The elbow of a small robot arm turns on one crossed roller bearing, 25 × 41 × 8, with a split outer ring. Your part holds that ring in its housing and gives the joint's dust ring something to run against.

Datum: the bearing's exposed face, measured outward. There the outer ring runs from 33.2 to 41 mm, and the inner ring, which sits on the shaft, ends at 32.2 mm. The housing is 54 mm in diameter, and its face lies 0.1 mm below the datum. It has eight M2 threads on a 47.5 mm circle. The shaft has a groove from 3.1 to 7.5 mm, 28 mm at its root, with a rubber ring of 3.5 mm cord. A 52 mm flange on the shaft turns past at 8.7 mm.

On a side slope the forearm tilts the bearing with about 2 N m. Fine sand is the enemy. Two a year, one for each arm.

Since the bearing stands 0.1 mm proud, a flat ring presses on it before touching the housing. That holds the split outer ring shut. A turned and parted-off ring of 6061 is enough: 2 N m over the 47.5 mm screw circle is a couple of only 42 N.

The bore is 34 mm. It covers the outer ring from there to 41 mm and leaves 3 mm over the groove's root, so the 3.5 mm cord is squeezed by 14 %.

At 8.2 mm thick it reaches past the whole groove and stops 0.5 mm short of the turning flange. Nothing may stand in that gap, so the eight M2 holes are countersunk. Their heads leave 1 mm to the 54 mm rim, which matches the housing.

The part in FreeCAD (millimetres):

```python
"""Elbow retainer. Its outer face, with the countersinks, lies on z = 0; the face toward the bearing, the brief's datum, is at z = 8.2."""

import math
import FreeCAD as App
import Part
from FreeCAD import Vector

CLEAR = {2: 2.4, 2.5: 2.9, 3: 3.4, 4: 4.5, 5: 5.5, 6: 6.6}  # ISO 273, medium
SUNK_HEAD = {2: (4.5, 1.3), 2.5: (5.6, 1.5), 3: (6.7, 2), 4: (9, 2.5), 5: (11.2, 3)}  # ISO 10642: head, key
BREAK = 0.3
d = 54
lip = 34
retainer = 8.2
ring_pcd = 47.5
ring_m = 2
ring_n = 8


def polar(r, angle):
    return Vector(r * math.cos(math.radians(angle)), r * math.sin(math.radians(angle)), 0)


def circle_of(pcd, n, turn=0):
    return [polar(pcd / 2, turn + 360 * k / n) for k in range(n)]


def countersink(places, m, depth):
    """Screw holes up from the places, with their heads sunk at the bottom."""
    clear, head = CLEAR[m], SUNK_HEAD[m][0]
    tools = []
    for spot in places:
        tools.append(Part.makeCylinder(clear / 2, depth, spot))
        tools.append(Part.makeCone(head / 2, clear / 2, (head - clear) / 2, spot))
    return tools


ring = Part.makeCylinder(d / 2, retainer).cut(Part.makeCylinder(lip / 2, retainer))
ring = ring.makeChamfer(BREAK, [e for e in ring.Edges if isinstance(e.Curve, Part.Circle)])
ring = ring.cut(countersink(circle_of(ring_pcd, ring_n, 180 / ring_n), ring_m, retainer))

result = ring
Part.show(result)
```
